200 times a year we need a drum for a constant-force spring that draws a carriage home with 10 N. The strip is 12.7 mm wide, 0.25 mm thick and 450 mm long; 405 mm of it is wound up when the carriage is home, in a coil of 27.6 mm inside diameter. The drum runs on a fixed 5.9 mm pin with 16 mm between its shoulders, and gets no oil. The strip leaves along the underside, and screw heads lie 19 mm below the pin's axis. The strip must not wander sideways off the drum.

A slow, dry bearing under 10 N suits acetal. The pressure is only 10 / (5.9 x 15.6) = 0.1 MPa, so the drum runs straight on its pin without a bush. At this volume it is turned from bar, and no mould is needed.

The core is 27.6 mm across, to suit the coil. The 405 mm wound at home make about 4.5 turns, which bring the coil to some 29.9 mm. Flanges 30 mm across wouldn't quite cover that: over half the round the strip lies five deep and reaches a radius of 13.8 + 5 x 0.25 = 15.05 mm, 0.05 mm past such a rim, so at home the outer turn could wander off sideways. The flanges are therefore 33 mm across; the rims stand 16.5 - 15.05 = 1.45 mm above the strip, and stay 19 - 16.5 = 2.5 mm clear of the screw heads below.

Between the flanges there are 13 mm for the 12.7 mm strip. Each flange is 1.3 mm thick, which makes the drum 15.6 mm wide and leaves 0.4 mm of end play. The bore is 6 mm, and its edges and the rims have 0.3 mm chamfers.

The model, in CadQuery:

```python
"""Spring drum."""

import cadquery as cq

LEAD_IN = 0.3
DRUM_D = 33  # the rims stand above the strip, which lies five deep at home
DRUM_W = 15.6
DRUM_CORE = 27.6
DRUM_FLANGE = 1.3
DRUM_AXLE = 6


def lathed(*outline):
    """A solid of revolution about z from its (r, z) outline."""
    return cq.Workplane("XZ").polyline(outline).close().revolve(360, (0, 0), (0, 1))


DRUM_BORE = DRUM_AXLE

r0, r1, r2, w, inner = DRUM_BORE / 2, DRUM_CORE / 2, DRUM_D / 2, DRUM_W / 2, DRUM_W / 2 - DRUM_FLANGE
half = [(r0, w - LEAD_IN), (r0 + LEAD_IN, w), (r2 - LEAD_IN, w), (r2, w - LEAD_IN), (r2, inner), (r1, inner)]

result = lathed(*half, *[(r, -z) for r, z in half[::-1]])
```
